Carry 8 A from a screw terminal to a circuit board. Origin: the terminal's centreline, mid-thickness of its slot, at the plastic block's inner face. x runs across, y forward, z out of the block, in mm.

The slot is 2.5 × 1, flat to y, with solid sides for the first 2 of depth; you must stay in it before soldering. Beyond it you cross an open pocket. The screw presses on your front face at z -5.2, the wire on your rear face, with 930 N each, and the wire should find metal to z -9.

Insulating fences 0.8 thick stand at x ±2.75, y -5.5 to 5.5, up to z 7.9. In your second place, at the opposite block, you are turned half round about x, so y runs backward; there a low part of the fences, up to z 4.2, runs on to y -12.2. The board's face is at x -4.9; it is 1 thick, with a 2.2 hole at y -7.5, z 5.4. In one of your two places a bar of the same contact circuit runs alongside, its near edge at x 4.2, and crosses at y -14.2: keep 2.5 away.

Indoor cabinet, -20 to +60 °C. Two per product, 400,000 a year.

Brass C260 conducts, bends and solders well once tinned, and a progressive die makes the whole bar from 1 mm strip. The slot sets the section of 2.5 mm², which at 8 A is 3.2 A/mm².

The tongue runs 9.3 mm into the block, past the screw, so the wire has a flat face along its whole grip. Screw and wire press on opposite faces, and the block carries none of the clamping force. Two barbs bite 0.2 mm into the slot's solid sides and hold the bar until it is soldered.

Outside, the bar bends once, at an inner radius of one thickness, and runs between the fences. It turns towards the board only after their full height ends, with 0.75 mm to spare, and keeps 3.0 mm from the bar alongside. In the second place it crosses the low part of the fences, 0.7 mm above it.

A shoulder rests on the board's face. From it a tail of 1.5 × 1 mm goes through the hole with 0.2 mm all round for solder, and stands out 1.2 mm behind.

The model, in CadQuery:

```python
"""Middle bar. The origin is at mid-thickness of the leg: z = 0 here is z 5.4 in the brief. The axes run the same way."""

import cadquery as cq

SCREW_Z = 7.2
CAGE_L = 6
CAGE_T = 0.6
CAGE_R = 0.5
BAR_W = 2.5
BAR_T = 1
BAR_R = 1
BAR_BITE = 0.2
LEG_Z = 17.8
TAIL_W = 1.5
TAIL_L = 2.2
MIDDLE_BAR = (0, -7.5)
POCKET_LO, POCKET_HI = SCREW_Z - CAGE_L / 2 - 0.2, SCREW_Z + CAGE_L / 2 + 0.2
GROOVE_Z = POCKET_LO - CAGE_R - CAGE_T
BOARD_X = -4.9


def both_sides(half):
    return half + [(-u, v) for u, v in reversed(half)]


def bar_leg(pole, reach):
    """The corners of a bar's leg, from the bend round the solder tail and back."""
    half, bend, board, far = BAR_W / 2, BAR_R + BAR_T / 2, BOARD_X - pole, abs(reach)
    tail = [(board, far + half), (board, far + TAIL_W / 2), (board - TAIL_L, far + TAIL_W / 2),
            (board - TAIL_L, far - TAIL_W / 2), (board, far - TAIL_W / 2)]
    leg = [(half, bend), (half, far + half), *tail, (board, far - half), (-half, far - half), (-half, bend)]
    return [(x, y * reach / far) for x, y in leg]


def bar_tongue():
    """The corners of the tongue; its barbs bite into the sides of the housing's slot."""
    half, barb = BAR_W / 2, POCKET_HI - LEG_Z
    return both_sides([(half, -BAR_R - BAR_T / 2), (half, barb + 1.2), (half + BAR_BITE, barb + 1.2), (half, barb), (half, GROOVE_Z + 0.2 - LEG_Z)])


def bar(pole, reach):
    bend, way = BAR_R + BAR_T / 2, 1 if reach > 0 else -1
    leg = cq.Workplane("XY").workplane(offset=-BAR_T / 2).polyline(bar_leg(pole, reach)).close().extrude(BAR_T)
    tongue = cq.Workplane("XZ").workplane(offset=-BAR_T / 2).polyline(bar_tongue()).close().extrude(BAR_T)
    return (
        cq.Workplane("XY", origin=(0, 0, -bend))
        .rect(BAR_W, BAR_T)
        .revolve(90, (0, way * bend, 0), (-way, way * bend, 0))
        .union(leg)
        .union(tongue)
    )


result = bar(*MIDDLE_BAR)
```
